- Carries a gripper arm up and down on a ball guide, driven by a lead screw; travel 8 mm up and 75 mm down.
- Datum: centre of the guide block's front face, x to the right as seen from the front, y forward, z up (a left-handed set).
- Guide block: 20 wide, 40 high, M3 threads 3 mm deep at 15 x 16 mm.
- Lead nut: axis at x = -34, y = 11.5. Boss 10 x 10 mm upward; flange 22 x 3.5 mm below, top at z = -15, with M3 threads 16 mm apart along x.
- Arm beam: 24 mm wide, top face at z = -15, starting at y = 0.
- Upper stop: a shelf at z = 23, left of x = -12.
- Lower stop: a 5 mm pin at x = -16, reaching y = 4, its top at z = -90.
- Home switch: 4 mm slot at x = -44, floor at y = -7.5, beam at z = 2.5; must read from 5 mm up.
- Load: 60 N upward at y = 259.
- 18 to 40 °C; 500 a year.

All of the arm's moment passes through this piece, so it is a solid block of 6061-T6, 33 x 22 x 30 mm, with a 12.5 mm thick ear for the nut.

- **Guide joint:** the moment is 60 x 259 = 15.5 N m. It tips the block about its upper edge, which loads each of the two lower M3 screws with about 310 N. Their heads are sunk 8.5 mm, so that 16 mm screws reach the guide block.
- **Beam joint:** two M4 screws come up from below, 11 mm apart. The beam pries about the block's front edge, 237 mm from the load, so the rear screw takes 60 x 237 / (16 + 5²/16) = 810 N. It has 8.5 mm of thread.
- **Stops:** the block extends to x = -20, beyond the beam. There its underside meets the pin and its top the shelf.
- **Flag:** a 2 mm fin on the ear enters the switch's slot, with 1 mm each side.

The model, in CadQuery:

```python
"""Arm carriage. The brief's datum lies at (0, 8, 264) here, and y runs backward; x and z run as in the brief."""

import cadquery as cq

PLATE_T = 6
FRONT_Y = 24
TOWER_Y = FRONT_Y - PLATE_T
GUIDE_H = 10
ARM_SCREW, ARM_BLOCK_Z, SHELF_Z, ARM_FLAG_X, ARM_RANGE = (-34, -3.5), 264, 287, -44, (-75, 8)
BEAM_Z, BEAM_TOP = 237, 249
CLEARANCE = 3.4  # for M3 screws

back = TOWER_Y - GUIDE_H
front = -14
ear_top = BEAM_TOP + 12.5

body = (
    cq.Workplane("XY", origin=(-20, front, BEAM_TOP))
    .box(33, back - front, SHELF_Z - ARM_RANGE[1] - BEAM_TOP, centered=False)
)

# the nut's ear, with the flag for the home switch
ear = (
    cq.Workplane("XY", origin=(0, 0, BEAM_TOP))
    .polyline([
        (-48, front), (0, front), (0, back), (ARM_FLAG_X + 12, back),
        (ARM_FLAG_X + 8, back - 4), (ARM_FLAG_X + 1, back - 4),
        (ARM_FLAG_X + 1, back + 6.5), (ARM_FLAG_X - 1, back + 6.5),
        (ARM_FLAG_X - 1, back - 3), (-48, back - 6),
    ])
    .close()
    .extrude(12.5)
    .edges("|Z")
    .edges(cq.selectors.BoxSelector(
        (ARM_FLAG_X - 2, back - 5, BEAM_TOP), (ARM_FLAG_X + 9, back - 2, ear_top)))
    .fillet(3.2)
)
body = body.union(ear)

# arm nut
body = (
    body.copyWorkplane(cq.Workplane("XY", origin=(*ARM_SCREW, ear_top)))
    .hole(10.2)
    .copyWorkplane(cq.Workplane("XY", origin=(*ARM_SCREW, ear_top)))
    .pushPoints([(-8, 0), (8, 0)])
    .hole(CLEARANCE)
)

# arm block
seat_y = back - 13.5
body = (
    body.copyWorkplane(cq.Workplane("XZ", origin=(0, front, ARM_BLOCK_Z)))
    .rarray(15, 16, 2, 2)
    .cboreHole(CLEARANCE, 6, seat_y - front)
)

# beam: tapped holes that end past the screws' tips
tap_end = BEAM_Z + 4.5 + 16 + 2
taps = (
    cq.Workplane("XY", origin=(0, 0, BEAM_TOP))
    .pushPoints([(0, -9), (0, 2)])
    .circle(4 / 2)
    .extrude(tap_end - BEAM_TOP)
)

result = body.cut(taps)
```
